This is the left skid of a spraying drone that weighs up to 60 kg and may land at 3 g, so it takes about 880 N. It lies in a plane that leans 8 degrees inward. In that plane, with x forward and height from the skid's centre line, its two ends enter sockets of 22.2 mm bore, 50 mm deep: the front one topped at (355, 439) and sloping 14 degrees forward as it descends, the rear one at (-228, 320), sloping 24 degrees rearward. An M5 bolt, lying in the skid's plane and square to the leg, crosses each socket 30 mm from its top. Level M6 screws for cross braces pass through at heights 277 (front) and 175 (rear). A wheel bracket bolts on with M5 at (-341, 57) and (-325, 13). It stands on rough, wet ground; 20,000 a year.

Two legs and a runner in one bent tube need no joints near the ground. The sockets fix 22 mm outside; I choose a 1.5 mm wall in 6061. At 3 g each foot takes 441 N, at most 115 mm from the outermost part of the front bend: 51 N m over 464 mm³ is about 110 MPa, well below the yield of the T6 temper. The tube is bent soft and then aged, because hardened tube is likely to crack at a 50 mm radius. All corners share that radius, so one bending tool does them all. Between the feet the runner rises 55 mm, so the drone stands on its four ends and does not rock on a hump. The wheel bracket's bolts cross the rear bend square to the hoop's plane, where in-plane bending stresses the tube least. Holes are drilled in a jig after ageing, and the tube is anodised.

CAD program (build123d, mm):

```python
"""Left hoop, laid flat in XY: x forward, y the height in its leaning plane, z inboard.

hoop_place() stands it up on the drone, where z is the height above the ground; BRACE_Z is measured there.
"""

import math
from build123d import *

CLEAR = {3: 3.4, 4: 4.5, 5: 5.5, 6: 6.6}  # ISO 273 medium clearance holes
UP, DOWN = (0, 0, 1), (0, 0, -1)
ARM = {
    "front": dict(root=(352, 175, 541), heading=59, rise=-8, length=621, fold=117, controller=175),
    "rear": dict(root=(-250, 170, 382), heading=130, rise=6, length=667, fold=-124, controller=228),
}
LEG_D, LEG_WALL, LEG_BEND, SKID_Y, HOOP_LEAN = 22, 1.5, 50, 205, 8
HOOP = [(355, 439), (466, 0), (322, 0), (238, 55), (-150, 55), (-232, 0), (-368, 0), (-228, 320)]
SOCKET_BOLT = 30
BRACE_Z = {"front": 285, "rear": 184}
WHEEL_BOLTS = (172, 228)


def sin(angle):
    return math.sin(math.radians(angle))


def cos(angle):
    return math.cos(math.radians(angle))


def point(place, *xyz):
    return (place * Pos(*xyz)).position


def heading(place, *xyz):
    return point(place, *xyz) - place.position


def hole(at, along, d, depth, **more):
    return dict(at=tuple(Vector(at)), along=tuple(Vector(along)), d=d, depth=depth, **more)


def drill(holes):
    """Cuts a table of holes, each with its drill point; threads are plain, at the major diameter."""
    cutters = []
    for h in holes:
        r, depth = h.get("ream", h["d"]) / 2, h["depth"]
        mouth = h.get("tap", 2 * r) / 2
        sunk = h.get("countersink", 0) / 2
        profile = [(0, -0.5), (sunk, -0.5), (sunk, 0), (mouth, sunk - mouth)] if sunk else [(0, -0.5), (mouth, -0.5)]
        profile += [(mouth, h["tap_depth"]), (r, h["tap_depth"])] if "tap" in h else []
        face = Face(Wire.make_polygon([(x, 0, z) for x, z in profile + [(r, depth), (0, depth + 0.6 * r)]]))
        cutters.append(Plane(h["at"], z_dir=h["along"]) * Solid.revolve(face, 360, Axis.Z))
    add(cutters, mode=Mode.SUBTRACT)


def hoop_place(side=1):
    return Pos(0, SKID_Y * side, LEG_D / 2) * Rot(90 + HOOP_LEAN * side, 0, 0)


def leg_end(end):
    """In the hoop's plane: at the top of a leg, with z down along it and y square to the plane."""
    top, foot = (Vector(p) for p in (HOOP[:2] if end == "front" else HOOP[:-3:-1]))
    return Plane(top, x_dir=Vector(UP).cross(foot - top), z_dir=foot - top).location


def leg_at(end, z, side=1):
    place = hoop_place(side) * leg_end(end)
    along = heading(place, 0, 0, 1)
    return place.position + along * ((z - place.position.Z) / along.Z)


def wheel_bolts():
    (x0, _), (x1, y1) = HOOP[-2:]
    centre = x0 + LEG_BEND / math.tan(math.atan2(y1, x1 - x0) / 2)
    return [(centre + LEG_BEND * cos(a), LEG_BEND + LEG_BEND * sin(a)) for a in WHEEL_BOLTS]


def hoop_holes(side):
    own = hoop_place(side).inverse()
    holes = [hole(point(leg_end(end), LEG_D / 2, 0, SOCKET_BOLT), heading(leg_end(end), -1, 0, 0), CLEAR[5], LEG_D + 1) for end in ARM]
    holes += [hole(point(own, leg_at(end, z, side) + (0, 12, 0)), heading(own, 0, -1, 0), CLEAR[6], LEG_D + 3) for end, z in BRACE_Z.items()]
    return holes + [hole((x, y, LEG_D / 2), DOWN, CLEAR[5], LEG_D + 1) for x, y in wheel_bolts()]


side = 1

with BuildPart() as part:
    with BuildLine():
        path = FilletPolyline(*HOOP, radius=LEG_BEND)
    with BuildSketch(Plane(leg_end("front")).rotated((0, 0, 0))):
        Circle(LEG_D / 2)
        Circle(LEG_D / 2 - LEG_WALL, mode=Mode.SUBTRACT)
    sweep(path=path)
    drill(hoop_holes(side))

result = part.part
```
